- Closes one long side of a mobile robot's base, over the driven wheel.
- Datum: x outward from the centre line, y from mid-length, z from the floor.
- Frame lugs: flat at x 227, M4 threads at y ±90, z 208.
- Safety scanners look along the side between z 181 and 217; nothing may stand there beyond x 235. Their optics span z 188 to 212.
- A light strip, 410 × 12 × 4 mm, lies in that slit at z 196. Its plug points inward at y 195.
- Wheel and ballast reach out to x 224.
- Electrics on the frame's shelf, above z 228, reach out to x 244, into the upper band.
- Caster wheels sweep 96 mm radii round x 188, y ±304 at axle height, z 63, but only 50 mm at z 123. Their tops are at z 125; on a sill the front ones rise 10 mm.
- Neighbouring covers begin at y ±222; the top plate's underside is at z 296.
- Stay within x 290 and at least 30 mm off the floor.
- Knocks from feet and trolleys, indoors. 1,000 a year.

The scanners' slit divides this cover into an upper band and a skirt, joined by a set-back web. All three are one ABS moulding with 3 mm walls; a thousand a year is enough for a mould.

The web's outer face lies at x 230, so the 4 mm light strip ends at 234, out of the scanners' way. The web also takes the two screws and a 12 mm hole for the strip's plug. The sprue goes on its back, where nobody sees it.

The mould opens sideways. The band therefore has 1° of draft and the skirt 1.5°, and both are hollow and open toward the frame. With its draft the band's underside rises from z 216 at the web to 217 at its outer edge, so at x 235 it stands 0.9 mm into the slit. That is still 4 mm above the scanners' optics, and hides nothing from them. But the slit must be free up to z 217, so the band's underside and the web's upper edge must both go up 1 mm. Inside corners are rounded 1.5 mm.

The skirt reaches out to x 284 and clears the wheel. Below z 112 it is at most 194 mm long each way from the middle. At x 227, its inner edge, the casters sweep to y 216 at axle height, where the skirt ends at y 187, and pass 27 mm away at their nearest. Above z 112 the ends widen to y 221, over the wheels' round tops; the gap there is 22 mm, and over 15 mm when a front wheel rises on a sill. Its face leans inward toward the floor. Each end stops 1 mm short of the next cover.

CAD program (CadQuery, mm):

```python
"""Side cover."""

import math
import cadquery as cq

CLEAR = {3: 3.4, 4: 4.5, 5: 5.5, 6: 6.6, 8: 9, 10: 11}
HALF_W = 290
HALF_L = 400
BASE_H = 300
TOP_PLATE_T, COVER_WALL = 4, 3
COVER_FILLET = COVER_WALL / 2  # in the covers' inside corners
FENDER_Z = 123
SLIT_Z = 181
SLIT_TOP = 217
SKIRT_Z = 40
FENDER_X = 284
CORNER_LEG = 178
SEAM_Y = HALF_L - CORNER_LEG  # where end and side covers meet
WEB_X = 230
STRIP_L, STRIP_Z = 410, 196
COVER_SCREW_Z = 208
WEB_SCREW_Y = 90
FRAME_TOP = BASE_H - TOP_PLATE_T
SIDES = (1, -1)


def both_sides(half):
    """The corners of an outline that is symmetric about its v axis."""
    return half + [(-u, v) for u, v in reversed(half)]


def tapered(points, x, height, taper):
    """A prism with sharp corners that narrows from its outline at x towards +x."""
    base = cq.Wire.makePolygon([cq.Vector(u, v, 0) for u, v in points], close=True)
    inset = height * math.tan(math.radians(taper))
    top = base.offset2D(-inset, "intersection")[0].translate(cq.Vector(0, 0, height))
    place = cq.Plane.named("YZ", origin=(x, 0, 0)).location
    return cq.Workplane(obj=cq.Solid.makeLoft([base, top]).moved(place))


def half_space(point, way):
    """A block large enough to keep all that lies on one side of a plane."""
    return cq.Workplane(cq.Plane(point, (0, 1, 0), way)).rect(1000, 1000).extrude(1000)


def sharp_edges(solid, hollow=False, least=55):
    """The edges at which a solid's flat faces turn by more than least degrees: its ridges, or its inside corners."""
    found = []
    for edge in solid.Edges():
        normals = [face.normalAt() for face in edge.ancestors(solid, "Face").Faces()]
        if len(normals) != 2:
            continue
        first, other = normals
        if math.degrees(first.getAngle(other)) > least:
            # beside an inside corner this point is in the material, beside a ridge it is not
            beside = edge.positionAt(0.5) + (first - other) * 0.1
            if solid.isInside(beside) == hollow:
                found.append(edge)
    return found


def side_skin(wall=0):
    """Upper band, web and skirt of the cover on the +x side."""
    back, end = WEB_X - COVER_WALL, SEAM_Y - 1 - wall
    band = both_sides([(end, SLIT_TOP - 1 + wall), (end, FRAME_TOP - 0.5 - wall)])
    skirt = both_sides([(184 - wall, SKIRT_Z + wall), (194 - wall, 112 + wall / 2), (end, FENDER_Z + 0.7 * wall), (end, SLIT_Z - wall)])
    skin = (
        tapered(skirt, back, FENDER_X - back - wall, 1.5)
        .intersect(half_space((FENDER_X - wall, 0, FENDER_Z + 20), (-4.5, 0, 1)))
        .intersect(half_space((FENDER_X - wall, 0, SLIT_Z - 6 - 0.4 * wall), (-1, 0, -1)))
        .union(tapered(band, back, HALF_W - 4 - back - wall, 1))
    )
    if not wall:
        web = both_sides([(end - 2, SLIT_Z - 1), (end - 2, SLIT_TOP)])
        skin = skin.union(cq.Workplane("YZ", origin=(back, 0, 0)).polyline(web).close().extrude(COVER_WALL))
    return skin


def web_holes(places, diameter):
    """Tools for holes through the web, at places (y, z)."""
    return cq.Workplane("YZ", origin=(WEB_X, 0, 0)).pushPoints(places).circle(diameter / 2).extrude(-COVER_WALL)


def make_side_cover():
    cover = side_skin().cut(side_skin(COVER_WALL))
    corners = sharp_edges(cover.solids().val(), hollow=True, least=40)
    cover = cover.newObject([edge for edge in corners if edge.Length() > 1.1 * COVER_WALL]).fillet(COVER_FILLET)
    cover = cover.cut(web_holes([(side * WEB_SCREW_Y, COVER_SCREW_Z) for side in SIDES], CLEAR[4]))
    return cover.cut(web_holes([(STRIP_L / 2 - 10, STRIP_Z)], 12))  # for the light strip's socket


result = make_side_cover()
```
